A winch post swings out from a mast and is propped by a flat bar, 40 mm wide. The post's 12 mm stud runs in a 12.5 mm slot along the bar. With the post out, the stud stands at the slot's outer end, and the rope then pushes it back toward the mast with about 1 kN. Something must hold it there, and let go when the user wants to fold the post.

Datum: the stud's centre in that outer position. An 8 mm rivet is available on the bar's centre line, 26 mm beyond the stud, away from the mast. Between the bar's face and a washer on the stud there is 4.75 mm of room. The user works it with one gloved hand, without tools, and the load must never be able to open it. Dust and rain in transport. 3,000 a year.

I make it a plate that turns on the rivet and hooks over the stud. The slot that holds the stud is an arc of 26 mm radius about the rivet. The rope's push therefore passes straight through the pivot and has no lever with which to turn the plate open.

Turned by 40°, the arc's other end comes to the stud. There a straight mouth leads out through the rim, in line with the bar's own slot, and the stud can run in toward the mast.

The plate is 4 mm S355, laser-cut, which leaves 0.75 mm of the room as play. Both parts of the slot are 12.5 mm wide for the 12 mm stud. The rim's radius is 46 mm, so 13.75 mm of metal lies behind the stud. The bearing pressure is 1,000 / (12 × 4) = 21 MPa.

A tab rises 44 mm from the pivot's level to take a gloved hand. The corners are rounded by 7 mm. The rivet hole is 8.3 mm, so the plate turns freely.

The part in CadQuery (millimetres):

```python
"""Lock plate. Its bayonet slot drops over the post's stud; lifted, the slot's mouth lies along the bar.

The origin is the rivet's centre, so the held stud stands at x = -26. x points away from the mast, z toward the bar.
"""

from math import cos, radians, sin
import cadquery as cq

RIVET_HOLE = 8.3
BAR_SLOT = 12.5
DOG_T, DOG_PIVOT, DOG_R, DOG_SWING, DOG_TAB = 4, 26, 46, 40, (-14, 44)  # lock plate


def polar(r, angle):
    return r * cos(radians(angle)), r * sin(radians(angle))


mouth = 180 + DOG_SWING
rim_start, rim_end = 160, 160 + DOG_SWING + 42
plate = (
    cq.Workplane("XY")
    .moveTo(*polar(DOG_R, rim_start))
    .threePointArc(polar(DOG_R, (rim_start + rim_end) / 2), polar(DOG_R, rim_end))
    .lineTo(8, -14)
    .lineTo(14, 6)
    .lineTo(DOG_TAB[0] + 10, DOG_TAB[1])
    .lineTo(DOG_TAB[0] - 10, DOG_TAB[1])
    .close()
    .extrude(DOG_T)
    .edges("|Z")
    .fillet(7)
)

# curved slot about the rivet, with round ends
start, end = 180.5, mouth - 0.5
middle = (start + end) / 2
inner, outer = DOG_PIVOT - BAR_SLOT / 2, DOG_PIVOT + BAR_SLOT / 2
start_tip = cq.Vector(*polar(DOG_PIVOT, start)) + cq.Vector(*polar(BAR_SLOT / 2, start - 90))
end_tip = cq.Vector(*polar(DOG_PIVOT, end)) + cq.Vector(*polar(BAR_SLOT / 2, end + 90))
slot = (
    cq.Workplane("XY")
    .moveTo(*polar(outer, start))
    .threePointArc(polar(outer, middle), polar(outer, end))
    .threePointArc((end_tip.x, end_tip.y), polar(inner, end))
    .threePointArc(polar(inner, middle), polar(inner, start))
    .threePointArc((start_tip.x, start_tip.y), polar(outer, start))
    .close()
    .extrude(DOG_T)
)

# the slot's mouth, open through the rim
slot_mouth = (
    cq.Workplane("XY")
    .moveTo(*polar(DOG_R, end))
    .slot2D(2 * (DOG_R - DOG_PIVOT) + BAR_SLOT, BAR_SLOT, end)
    .extrude(DOG_T)
)

rivet_hole = cq.Workplane("XY").circle(RIVET_HOLE / 2).extrude(DOG_T)

result = plate.cut(slot).cut(slot_mouth).cut(rivet_hole)
```
